- Weather cover over the left equipment bay of a demolition machine's turret; 150 a year.
- Datum: turning axis and deck top; x forward, y left, z up.
- Bay: from an upright wall at y = 140 to the deck's edge at y = 375.
- Inside: an oil tank whose sight gauge reaches y = 371, and a filler cap up to z = 581.
- Fixing faces with M8 threads: two on the side, at x = 240 and -320, z = 20; two under the roof, at x = 20 and -340, y = 160.
- A steel grille fills the front corner, up to z = 263 and back to x = 295. A keeper on its front, at y = 246, rises to z = 278; its back is at x = 530, and the cover's front edge slides in behind it.
- Openings: work lamp in front, 160 × 112 mm at y = 246, z = 451; gauge at x = 10, z = 466; air for the pump.
- Nothing may pass y = 390.
- Sun, rain, knocks, -10 to 50 °C.

A shell about a metre long, at 150 a year, suits vacuum forming: one single-sided tool, no press mould. ASA stands sunlight unpainted and gives under a knock. The wall is drawn 4 mm throughout, but forming stretches the sheet: 0.63 m² of it has to cover the flat side and walls 247 mm deep, about 1.4 m² before trimming. A 4 mm sheet would end at 1.8 mm on average, so the sheet is 9 mm, blown out before the vacuum to spread it evenly. The first shell's wall has to be measured, above all at the corners, the screws and the gauge.

The skin reaches y = 380, so its inner face passes the gauge by about 5 mm. The roof at z = 619 clears the filler cap. Forming asks for 3° draft and a 40 mm radius along the outer edges. Four grooves, the largest 530 × 64 × 12 mm, stiffen the flat side.

A router then trims the lower edge, the corner for the grille, the lamp opening, an 84 × 26 mm gauge slot and 18 air slots.

Plastic grows more than the steel frame. Over the 560 mm between the side screws, and 30 K either way from a shop at 20 °C, that is about 1.4 mm, so the four M8 screws pass through 10 mm holes, under large washers.

The part in CadQuery (millimetres):

```python
"""Left hood. Here x points forward, y up and z to the right; the turning axis is at x = z = 0, the deck's top at y = 557. The form is drawn on the right, then mirrored."""

import math
import cadquery as cq

TUB_TOP = 444
CHASSIS_DECK_T = 12
SLEW_H = 60
LOWER_SEAT_T = 17
UPPER_SEAT_T = 12
SLEW_Z = TUB_TOP + CHASSIS_DECK_T + LOWER_SEAT_T
DECK_Z = SLEW_Z + SLEW_H + UPPER_SEAT_T
DECK_T = 12
DECK_TOP = DECK_Z + DECK_T
SLOT_X, PARTITION_T = 134, 6
BAY_X = SLOT_X + PARTITION_T
HOOD_RIM, HOOD_X, HOOD_LOW, HOOD_TOP, HOOD_T, HOOD_DRAFT, HOOD_EDGE = 133, 380, 552, 1176, 4, 3, 40
HOOD_PROFILE = [(539, 480), (539, 822, 60), (370, 1038, 500), (170, HOOD_TOP, 350), (-450, HOOD_TOP, 70), (-450, 480)]
HOOD_GROOVES = [((130, 900), 530, 64, 12), ((175, 1025), 230, 18, 3), ((-270, 1025), 220, 18, 3), ((-55, 615), 660, 18, 3)]  # middle, length, width, depth
HOOD_GROOVE_R = 18
HOOD_VENTS = [(x, z + k * 21) for x in (-226, -164) for z in (672, 746, 820) for k in (-1, 0, 1)]
VENT_L, VENT_W, TRIM_R = 50, 11, 12
HOOD_SIDE_SCREWS = (240, -320)
HOOD_TOP_SCREWS = (20, -340)
HOOD_TAB = 40
GRILLE_TOP = 820
GRILLE_BACK = 295
HOOD_STEP, HOOD_HOLE = (GRILLE_BACK - 2, GRILLE_TOP + 2), 10
LAMP_X, LAMP_Z, LAMP_OPENING = 246, 1008, (160, 112)
TANK_AT = (-75, 975)
GAUGE_AT = (85, 48)
GAUGE_SLOT = (84, 26)


def outline(z, *corners):
    """A closed wire at height z through corners, anticlockwise: (x, y) is sharp, (x, y, r) rounded. The first corner is sharp."""
    points = [cq.Vector(*c[:2]) for c in corners]
    wire = cq.Workplane("XY", origin=(0, 0, z)).moveTo(*corners[0])
    for i in range(1, len(corners)):
        point = points[i]
        if len(corners[i]) == 2:
            wire = wire.lineTo(point.x, point.y)
            continue
        before = (point - points[i - 1]).normalized()
        after = (points[(i + 1) % len(points)] - point).normalized()
        back = corners[i][2] * math.tan(before.getAngle(after) / 2)
        start, end = point - before * back, point + after * back
        wire = wire.lineTo(start.x, start.y).tangentArcPoint((end.x, end.y), relative=False)
    return wire.close()


def hood_body(inset):
    """The solid form of the right hood half, inset from its outer skin. It is drawn along z."""
    flank = math.radians(28)  # of the grooves, from the side's face
    profile = outline(HOOD_RIM, *HOOD_PROFILE)
    if inset:
        profile = profile.offset2D(-inset)
    body = profile.extrude(HOOD_X - inset - HOOD_RIM, taper=HOOD_DRAFT)
    body = body.faces(">Z").edges("not <Y").fillet(HOOD_EDGE - inset)
    wider = 2 * inset * math.tan(flank / 2)
    for (x, y), length, width, depth in HOOD_GROOVES:
        top = width + wider
        bottom = top - 2 * depth / math.tan(flank)
        groove = (
            cq.Workplane("XY", origin=(x, y, HOOD_X - inset))
            .slot2D(length - width + top, top)
            .workplane(offset=-depth)
            .slot2D(length - width + bottom, bottom)
            .loft(ruled=True)
        )
        body = body.cut(groove)
    lips = [edge for lip in body.faces(">Z").val().innerWires() for edge in lip.Edges()]
    return body.newObject(lips).fillet(HOOD_GROOVE_R - inset)


def hood_screw_holes():
    """The holes for the hood's screws, square to the outer skin."""
    out = BAY_X + HOOD_TAB / 2 + 0.5
    draft = math.radians(HOOD_DRAFT)
    top = HOOD_TOP - (out - HOOD_RIM) * math.tan(draft)
    side_holes = (
        cq.Workplane("XY", origin=(0, DECK_TOP + HOOD_TAB / 2, HOOD_X))
        .pushPoints([(x, 0) for x in HOOD_SIDE_SCREWS])
        .circle(HOOD_HOLE / 2)  # wide, as the plastic grows more than the frame
        .extrude(-2 * HOOD_T)
    )
    top_holes = (
        cq.Workplane(cq.Plane((0, top, out), (1, 0, 0), (0, math.cos(draft), math.sin(draft))))
        .pushPoints([(x, 0) for x in HOOD_TOP_SCREWS])
        .circle(HOOD_HOLE / 2)
        .extrude(-2 * HOOD_T)
    )
    return side_holes.union(top_holes)


def hood_half():
    # the open underside, and the corner that the grille fills
    underside = outline(
        0, (-500, 400), (600, 400), (600, HOOD_STEP[1]), (*HOOD_STEP, 4), (HOOD_STEP[0], HOOD_LOW), (-500, HOOD_LOW)
    ).extrude(HOOD_X)
    vents = cq.Workplane("XY").pushPoints(HOOD_VENTS).slot2D(VENT_L, VENT_W).extrude(HOOD_X)
    gauge = (
        cq.Workplane("XY")
        .center(TANK_AT[0] + GAUGE_AT[0], TANK_AT[1] + GAUGE_AT[1])
        .slot2D(*GAUGE_SLOT, angle=90)  # the oil level is read through it
        .extrude(HOOD_X)
    )
    lamp = (
        cq.Workplane("YZ")
        .center(LAMP_Z, LAMP_X)
        .rect(*LAMP_OPENING[::-1])
        .extrude(600)
        .edges("|X")
        .fillet(TRIM_R)
    )
    return (
        hood_body(0)
        .cut(hood_body(HOOD_T))
        .cut(underside)
        .cut(vents)
        .cut(gauge)
        .cut(lamp)
        .cut(hood_screw_holes())
    )


result = hood_half().mirror("XY")
```
